- Drive wheel body for a 12 kg robot that rolls through hospital wards and is wiped daily.
- Datum: the hub's flat face, z = 0, outward positive.
- Hub: 44 mm flange behind the face, 15.7 mm pilot up to z = 4, four M4 threads on a 32 mm circle, 6 mm deep; screws are 10 long.
- Tyre: bore 134 mm, 22 wide, centred on z = −2. Inside it has a ridge 1.5 high, 6 wide at its crest, with 45° flanks. It is stretched on and glued.
- A round cap, 60 mm across and 6 high, covers the screws from z = 4. It may stand 2 mm proud at most.
- Load: 70 N radial, 2 N m, plus knocks from 10 mm sills.
- 80 a year, with no money for a mould.

With no mould to pay for, the wheel is printed in PETG, lying on its outer face so that the visible side comes off the bed flat. The web then starts 5 mm above the bed, so the recess is printed with support under it. The support is scraped off clean where the screw heads sit, and the cap hides the marks.

The outer disc is closed and 3 mm thick, which leaves no spokes to clean. Eight ribs of 2.4 mm behind it tie the hub seat to the rim and carry sill knocks inward. The rim is 4 mm thick, and 2.5 under the groove that holds the tyre's ridge. Its inner edge is chamfered so the tyre can be stretched over it.

The web at the hub is 4 mm, so a 10 mm screw fills the hub's 6 mm thread. A 61 mm recess, 5 deep, takes the cap with 0.5 mm all round and leaves it 1 mm proud. The 16 mm centre hole fits over the pilot with 0.3 mm of play and has a lead-in.

CAD program (build123d, mm):

```python
"""Wheel. z = 0 is the face that lies on the hub."""

import math
from build123d import *

CUT = Mode.SUBTRACT
UP = (0, 0, 1)
CLEAR = {3: 3.4, 4: 4.5, 5: 5.5, 6: 6.6}  # ISO 273 medium clearance holes
TRACK = 296
HUB_X = 137
HUB_BOSS_L = 7
HUB_T = 6
PILOT_D = 16
WEB_T = 4
HUB_PCD = 32
WEB_X = HUB_X + HUB_BOSS_L + HUB_T
LEAD_IN = 0.5
WHEEL_SCREWS = [(HUB_PCD / 2 * math.cos(math.radians(a)), HUB_PCD / 2 * math.sin(math.radians(a))) for a in range(45, 360, 90)]
RIM_D = 134
RIM_W = 22
RIM_T = 4
BEAD_W = 6
BEAD_H = 1.5
RIBS = 8
HUB_CAP_D = 60


def about(size, middle=0):
    return middle - size / 2, middle + size / 2


def rod(d, at, along, length, mode=Mode.ADD):
    with Locations(Plane(at, z_dir=along)):
        Cylinder(d / 2, length, align=(Align.CENTER, Align.CENTER, Align.MIN), mode=mode)


def bore(d, at, along, length):
    rod(d, at, along, length, CUT)


def cone(d, end_d, at, along, length, mode=CUT):
    with Locations(Plane(at, z_dir=along)):
        Cone(d / 2, end_d / 2, length, align=(Align.CENTER, Align.CENTER, Align.MIN), mode=mode)


def lead_in(d, at, along):
    cone(d + 2 * LEAD_IN, d, at, along, LEAD_IN)


def turned(profile, mode=Mode.ADD):
    """A body of revolution about z through (diameter, z)."""
    with BuildSketch(Plane.XZ) as half:
        Polygon(*[(d / 2, z) for d, z in profile], align=None)
    revolve(half.sketch, Axis.Z, mode=mode)


middle = TRACK / 2 - WEB_X
inner, outer = about(RIM_W, middle)
groove, recess, inside = about(BEAD_W, middle), HUB_CAP_D + 1, RIM_D - 2 * RIM_T
with BuildPart() as wheel:
    turned([(PILOT_D, 0), (recess + 6, 0), (recess + 10, outer - 3), (inside, outer - 3), (inside, inner), (RIM_D - 2, inner), (RIM_D, inner + 1),
            (RIM_D, groove[0] - BEAD_H), (RIM_D - 2 * BEAD_H, groove[0]), (RIM_D - 2 * BEAD_H, groove[1]), (RIM_D, groove[1] + BEAD_H),
            (RIM_D, outer - LEAD_IN), (RIM_D - 2 * LEAD_IN, outer), (recess, outer), (recess, WEB_T), (PILOT_D, WEB_T)])
    with BuildSketch(Plane.XY.offset(outer - 2)):  # ribs
        with PolarLocations((recess + inside) / 4 + 1, RIBS):
            Rectangle((inside - recess) / 2 - 1, 2.4)
    extrude(amount=2 - outer)
    for x, y in WHEEL_SCREWS:
        bore(CLEAR[4], (x, y, 0), UP, WEB_T)
    lead_in(PILOT_D, (0, 0, 0), UP)

result = wheel.part
```
